A robot's slewing motor drives its reducer through a spur gear pair, and this is the larger gear. Its lower face, z = 0, rests on the reducer's input shaft, which offers an Ø69.98 spigot and six M5 threads, 7 deep, on Ø86. The mating pinion has 24 teeth of module 1.5 and 20°, stands 84.75 mm away and spans z 1 to 18; it brings up to 14.3 N·m, and the wheel turns at about 800 rpm in grease. A fixed bearing boss of Ø99 hangs above it from z 18. The yearly need is 400.

Centre distance and pinion fix the teeth: 2 × 84.75 / 1.5 − 24 = 89. The pinion's force is 14.3 / 0.018 = 795 N. On 14 mm of shared width that bends the wheel's teeth with about 795 / (14 × 1.5 × 0.44) = 86 MPa, so wear matters more than strength. 42CrMo4 is turned, hobbed and drilled, then hardened and tempered. The bore is ground last, since hardening moves it, and it must centre the teeth on the spigot.

The wheel is 15 thick, which leaves 3 mm to the bearing boss. Screw heads on top would reach z 20 and strike that boss. They are therefore sunk to a seat at z 9 and end at z 14. Their Ø10 pockets leave 3 mm of steel to the bore. Each tooth is thinned by 0.08 mm for running play.

The part in build123d (millimetres):

```python
"""J1 wheel."""

import math
from typing import NamedTuple
from build123d import *

CENTRE = (0, 0)
PITCH = {3: 0.5, 4: 0.7, 5: 0.8, 6: 1, 8: 1.25, 10: 1.5, 12: 1.75}
CLEAR = {3: 3.4, 4: 4.5, 5: 5.5, 6: 6.6, 8: 9, 10: 11}
COUNTERBORE = {3: 6.5, 4: 8, 5: 10, 6: 11, 8: 15, 10: 18}
CAP = "ISO4762"
SUNK = "ISO10642"
DOWEL = "ISO2338"
LEAD_IN = 0.5


def polar(r, angle, at=CENTRE):
    return at[0] + r * math.cos(math.radians(angle)), at[1] + r * math.sin(math.radians(angle))


def ring(d, count, start=0, at=CENTRE):
    return [polar(d / 2, start + 360 * k / count, at) for k in range(count)]


class Bolts(NamedTuple):
    """Like screws or dowels: they bear at `seat` and enter the piece that holds them at `face`."""
    name: str
    kind: str
    size: int
    length: float
    axis: str
    spots: list
    seat: float
    face: float

    @property
    def way(self):
        return 1 if self.face > self.seat else -1

    @property
    def tip(self):
        return self.seat + self.way * self.length

    @property
    def thread_end(self):
        return self.tip + self.way * math.ceil(1.6 * PITCH[self.size])

    @property
    def drill_end(self):
        return self.tip + self.way * 2 if self.kind == DOWEL else self.thread_end + self.way * math.ceil(2 * PITCH[self.size])

    def shifted(self, u, v):
        return self._replace(spots=[(a + u, b + v) for a, b in self.spots])


def steps(*stages, bore=False, edge=LEAD_IN):
    """(diameter, station) points of a stepped shaft or bore from stages (diameter, from, to), with its outside corners broken."""
    points, inward = [], 1 if bore else -1
    for k, (d, a, b) in enumerate(stages):
        way = math.copysign(edge, b - a)
        free = [not 0 <= n < len(stages) or (stages[n][0] - d) * inward > 2 * edge for n in (k - 1, k + 1)]
        points += [(d + 2 * inward * edge, a), (d, a + way)] if free[0] and d and edge else [(d, a)]
        points += [(d, b - way), (d + 2 * inward * edge, b)] if free[1] and d and edge else [(d, b)]
    return points


MODULE = 1.5
WHEEL_TEETH = 89
BACKLASH = 0.08
WHEEL_WIDTH = 15
WHEEL_BORE = 70
WHEEL_OUTSIDE = steps((MODULE * (WHEEL_TEETH + 2), 0, WHEEL_WIDTH))
WHEEL_INSIDE = steps((WHEEL_BORE, 0, WHEEL_WIDTH), bore=True)
WHEEL_SCREWS = Bolts("Wheel screw", CAP, 5, 16, "Z", ring(86, 6), 9, 0)
CUT, KEEP = Mode.SUBTRACT, Mode.INTERSECT
PLANES = {"X": Plane.YZ, "Y": Plane.XZ, "Z": Plane.XY}
WAYS = {"X": Vector(1, 0, 0), "Y": Vector(0, 1, 0), "Z": Vector(0, 0, 1)}


def point(axis, at, station):
    return {"X": (station, *at), "Y": (at[0], station, at[1]), "Z": (*at, station)}[axis]


def seated(axis, at, station, way=1, spin=0):
    """The place of something round whose own z runs along an axis."""
    return Plane(point(axis, at, station), x_dir=PLANES[axis].x_dir, z_dir=WAYS[axis] * way).location * Rot(0, 0, spin)


def pad(axis, sketch, a, b, taper=0, mode=Mode.ADD):
    """Extrudes a sketch from station a to b."""
    solid = extrude(sketch, abs(b - a), dir=(0, 0, 1), taper=taper, mode=Mode.PRIVATE)
    if (b - a) * PLANES[axis].z_dir.dot(WAYS[axis]) < 0:
        solid = solid.mirror(Plane.XY)
    add(solid.moved(Pos(point(axis, CENTRE, a)) * PLANES[axis].location), mode=mode)


def turned(axis, outside, inside=None, spots=(CENTRE,), mode=Mode.ADD):
    """Revolves what lies between two runs of (diameter, station) points."""
    inside = inside or [(0, outside[0][1]), (0, outside[-1][1])]
    profile = list(dict.fromkeys((d / 2, w) for d, w in outside + inside[::-1]))
    with BuildSketch() as sketch:
        Polygon(*profile, align=None)
    solid = revolve(sketch.sketch.rotate(Axis.X, 90), Axis.Z, mode=Mode.PRIVATE)
    with Locations(*[seated(axis, at, 0) for at in spots]):
        add(solid, mode=mode)


def clear(bolts, counterbore=None, d=None, end=None):
    """The holes that these screws pass: countersunk for sunk heads, or counterbored from a station."""
    hole, head = CLEAR[bolts.size], 2.24 * bolts.size
    mouth = [(head, bolts.seat), (hole, bolts.seat + bolts.way * (head - hole) / 2)] if bolts.kind == SUNK else [(hole, bolts.seat)]
    if counterbore is not None:
        mouth = [(d or COUNTERBORE[bolts.size], counterbore), (d or COUNTERBORE[bolts.size], bolts.seat)] + mouth
    turned(bolts.axis, mouth + [(hole, bolts.face if end is None else end)], spots=bolts.spots, mode=CUT)


def gear_outline(teeth):
    """Involute teeth of 20 degrees, the first on +x."""
    pitch, angle = MODULE * teeth / 2, math.radians(20)
    base, root, tip = pitch * math.cos(angle), pitch - 1.25 * MODULE, pitch + MODULE
    involute = lambda a: math.tan(a) - a
    half = lambda r: math.degrees((math.pi * MODULE / 2 - BACKLASH) / (2 * pitch) + involute(angle) - involute(math.acos(min(base / r, 1))))
    foot = root + 0.35 * MODULE
    flank = [(r, half(r)) for r in (foot, pitch, tip)]
    with BuildSketch() as sketch:
        with BuildLine():
            for turn in (360 * k / teeth for k in range(teeth)):
                rise, fall = [polar(r, turn - a) for r, a in flank], [polar(r, turn + a) for r, a in flank[::-1]]
                ThreePointArc(*rise)
                ThreePointArc(rise[-1], polar(tip, turn), fall[0])
                ThreePointArc(*fall)
                ThreePointArc(fall[-1], polar(root, turn + 180 / teeth), polar(foot, turn + 360 / teeth - flank[0][1]))
        make_face()
    return sketch.sketch


with BuildPart() as wheel:
    turned("Z", [(d - 0.002, z) for d, z in WHEEL_OUTSIDE], WHEEL_INSIDE)
    pad("Z", gear_outline(WHEEL_TEETH), 0, WHEEL_WIDTH, mode=KEEP)
    clear(WHEEL_SCREWS, WHEEL_WIDTH)

result = wheel.part
```
